Design the housing for the gears and output bearings of a small robot gearmotor, 800 a year. The origin is on the output axis at the mounting flange's outer face, z inward.

- Bracket: 5 mm thick, window 36.2 x 37.2 with R6.6 corners, 8-32 screws 24.25 either side of the axis.
- Shaft: 5.96 mm, in two flanged bronze bushes 6 x 8 x 5, flange 10 x 1. Its retaining clip turns from z = -3.2 outward.
- Gear pin: 3 x 20 at (7.42, 7.42), ending at z = 23.25. Gears up to 15.7 across turn on both axes from z = 10.5 to 21.3, greased.
- Motor plate: 32.8 x 33.8 x 2, front face at z = 21.4. It must be clamped against the motor cover, 35 x 36 outside with its rim round the plate at z = 22.65, by two 2.2 x 13 tapping screws at (13, -13.5) and (-13, 13.5), driven from the flange side.

The wheel loads the shaft with 55 N at z = -22.5.

What matters here is holding an overhung wheel in a short plastic case. One boss, 12 mm across, runs from 2 mm outside the flange to 9.5 mm inside, which sets the bushes' seats 7.5 mm between centres. The outer one carries 55 × 30/7.5 = 220 N, or about 7 MPa on its 8 x 4 mm. Eight ribs of 1.2 mm tie the boss to the walls.

The case is moulded in ABS, parted on the back of the flange, with 1.8 mm walls and about half a degree of draft. A drafted bore can't hold a press fit or the 10.5 mm gear centres, so the bush and pin seats are cored small and reamed in one jig, to 7.94 and 2.98 mm.

The rim stops at z = 22.15, 0.5 mm short of the cover's rim, so that the screws clamp the plate and not the rims. Their heads sink in 4.6 mm counterbores from the flange side.

The part in build123d (millimetres):

```python
"""Gear case."""

import math
from build123d import *

UNC_HOLE = 4.5
TAP_HOLE = 2.6
TAP_BORE = 4.6
TAP_BOSS = 6
TAP_COLUMN = 7.2
LEAD_IN = 0.4
FLANGE_W, FLANGE_H, FLANGE_R, FLANGE_T = 40, 38, 4, 4
EAR_D, MOTOR_EARS = 9.5, 48.5  # so that a nut driver passes the case
BODY_W, BODY_H, BODY_R, BODY_WALL, CASE_FLOOR = 35, 36, 6, 1.8, 2.5
CASE_DRAFT = 0.55
INSIDE_R = 0.6
MODULE = 0.5
PINION_TEETH = 12
WHEEL_TEETH = 30
CENTRES, PIN_ANGLE = MODULE * (PINION_TEETH + WHEEL_TEETH) / 2, 45
PIN_XY = (CENTRES * math.cos(math.radians(PIN_ANGLE)), CENTRES * math.sin(math.radians(PIN_ANGLE)))
PIN_D = 3
PIN_L = 20
PIN_BOSS_D = 6
BUSH_D = 8
BUSH_FLANGE_T = 1
BUSH_SEAT, PIN_SEAT = BUSH_D - 0.06, PIN_D - 0.02
BOSS_D, BOSS_L, BOSS_OUT, RIBS, RIB_T, RIB_TOP = 12, 9.5, 2, 8, 1.2, 8.5
END_PLAY = 0.15
CLUSTER_L = 5.3
THIRD_Z = BOSS_L + BUSH_FLANGE_T
FIRST_Z = THIRD_Z + CLUSTER_L + END_PLAY
BULKHEAD_Z, BULKHEAD_T, BULKHEAD_INSET, BULKHEAD_PLAY = FIRST_Z + CLUSTER_L + END_PLAY, 2, 1.1, 0.3
RIM_GAP = 0.5
CASE_RIM, COVER_RIM = (BULKHEAD_Z + (BULKHEAD_T + s * RIM_GAP) / 2 for s in (-1, 1))
CASE_SCREWS, CASE_SCREW_Z = [(13, -13.5), (-13, 13.5)], 17
CAN_Z = BULKHEAD_Z + BULKHEAD_T
PIN_Z = CAN_Z - END_PLAY - PIN_L
UP = (Align.CENTER, Align.CENTER, Align.MIN)


def level(z):
    return Plane.XY.offset(z)


def body_section(inset=0):
    return RectangleRounded(BODY_W - 2 * inset, BODY_H - 2 * inset, BODY_R - inset, mode=Mode.PRIVATE)


def eared_flange(width, height, ears):
    with BuildSketch() as flange:
        RectangleRounded(width, height, FLANGE_R)
        SlotCenterToCenter(ears, EAR_D)
    return flange.sketch


def corner_columns(d):
    """Columns round the two case screws, run out into their corners."""
    with BuildSketch() as columns:
        with Locations(*[(x + math.copysign(TAP_BOSS - d / 2, x), y + math.copysign(TAP_BOSS - d / 2, y)) for x, y in CASE_SCREWS]):
            RectangleRounded(2 * TAP_BOSS, 2 * TAP_BOSS, d / 2)
    return columns.sketch


def room_section(column_d, inset=0):
    """The inside of the case, with the screws' columns blended into the walls."""
    inside, columns = body_section(BODY_WALL + inset), corner_columns(column_d + 2 * inset)
    with BuildSketch() as section:
        add(inside)
        add(columns, mode=Mode.SUBTRACT)
        fillet([v for v in section.vertices() if columns.distance_to(v) < 0.01 and inside.wire().distance_to(v) < 0.01], 2 * INSIDE_R)
    return section.sketch


def gear_case_bores():
    """The counterbores of the case screws, open to the outer face."""
    with BuildPart() as bores:
        with BuildSketch(level(CASE_SCREW_Z)):
            with Locations(*CASE_SCREWS):
                Circle(TAP_BORE / 2)
        extrude(amount=-CASE_SCREW_Z, taper=-CASE_DRAFT)
    return bores.part


def gear_room():
    """The inside of the gear case, with its bosses standing in it; ribs carry the overhung wheel from the boss to the walls."""
    inside, rebate = room_section(TAP_COLUMN), body_section(BULKHEAD_INSET - BULKHEAD_PLAY)
    with BuildPart() as room:
        with BuildSketch(level(BULKHEAD_Z)):
            add(inside)
        extrude(amount=CASE_FLOOR - BULKHEAD_Z, taper=CASE_DRAFT)
        fillet(room.edges().group_by(Axis.Z)[0], INSIDE_R)
        with BuildSketch(level(BULKHEAD_Z)):
            add(rebate)
        extrude(amount=CASE_RIM - BULKHEAD_Z)
        with BuildSketch(level(RIB_TOP)):
            with PolarLocations(BOSS_D / 2 - 1, RIBS):
                Rectangle(BODY_W / 2, RIB_T, align=(Align.MIN, Align.CENTER))
        extrude(amount=-RIB_TOP, taper=-CASE_DRAFT, mode=Mode.SUBTRACT)
        for centre, d, top in (((0, 0), BOSS_D, BOSS_L), (PIN_XY, PIN_BOSS_D, THIRD_Z - END_PLAY)):
            with BuildSketch(level(top)):
                with Locations(centre):
                    Circle(d / 2)
            extrude(amount=-top, taper=-CASE_DRAFT, mode=Mode.SUBTRACT)
    return room.part


def moulded_gear_case():
    """As it leaves the mould, with its seats cored small."""
    flange, outside, room, bores = eared_flange(FLANGE_W, FLANGE_H, MOTOR_EARS), body_section(), gear_room(), gear_case_bores()
    with BuildPart() as case:
        with BuildSketch(level(FLANGE_T)):
            add(flange)
        extrude(amount=-FLANGE_T, taper=2 * CASE_DRAFT)
        fillet(case.faces().sort_by(Axis.Z)[0].outer_wire().edges(), 0.8)
        with BuildSketch(level(CASE_RIM)):
            add(outside)
        extrude(amount=FLANGE_T - CASE_RIM, taper=-CASE_DRAFT)
        # The boss runs on outside the flange, to set the bushes well apart
        with BuildSketch():
            Circle(BOSS_D / 2)
        extrude(amount=-BOSS_OUT, taper=2 * CASE_DRAFT)
        add([room, bores], mode=Mode.SUBTRACT)
        with BuildSketch(level(FLANGE_T)):
            Circle(BUSH_D / 2 - 0.2)
            with Locations(PIN_XY):
                Circle(PIN_D / 2 - 0.25)
            with GridLocations(MOTOR_EARS, 0, 2, 1):
                Circle(UNC_HOLE / 2)
        extrude(amount=THIRD_Z - FLANGE_T, both=True, taper=-CASE_DRAFT, mode=Mode.SUBTRACT)
        with BuildSketch(level(CASE_SCREW_Z)):
            with Locations(*CASE_SCREWS):
                Circle(TAP_HOLE / 2)
        extrude(amount=BULKHEAD_Z - CASE_SCREW_Z, taper=-CASE_DRAFT, mode=Mode.SUBTRACT)
        with BuildSketch(Plane.XZ):
            mouth, cored = BUSH_D / 2 + LEAD_IN, BUSH_D / 2 - 0.3
            Polygon((0, -BOSS_OUT), (mouth, -BOSS_OUT), (cored, mouth - cored - BOSS_OUT), (cored, BOSS_L - mouth + cored), (mouth, BOSS_L), (0, BOSS_L), align=None)
        revolve(axis=Axis.Z, mode=Mode.SUBTRACT)
    return case.part


moulding = moulded_gear_case()
with BuildPart() as case:
    add(moulding)
    Hole(BUSH_SEAT / 2)
    with Locations((*PIN_XY, PIN_Z)):
        Cylinder(PIN_SEAT / 2, THIRD_Z - PIN_Z, align=UP, mode=Mode.SUBTRACT)

result = case.part
```
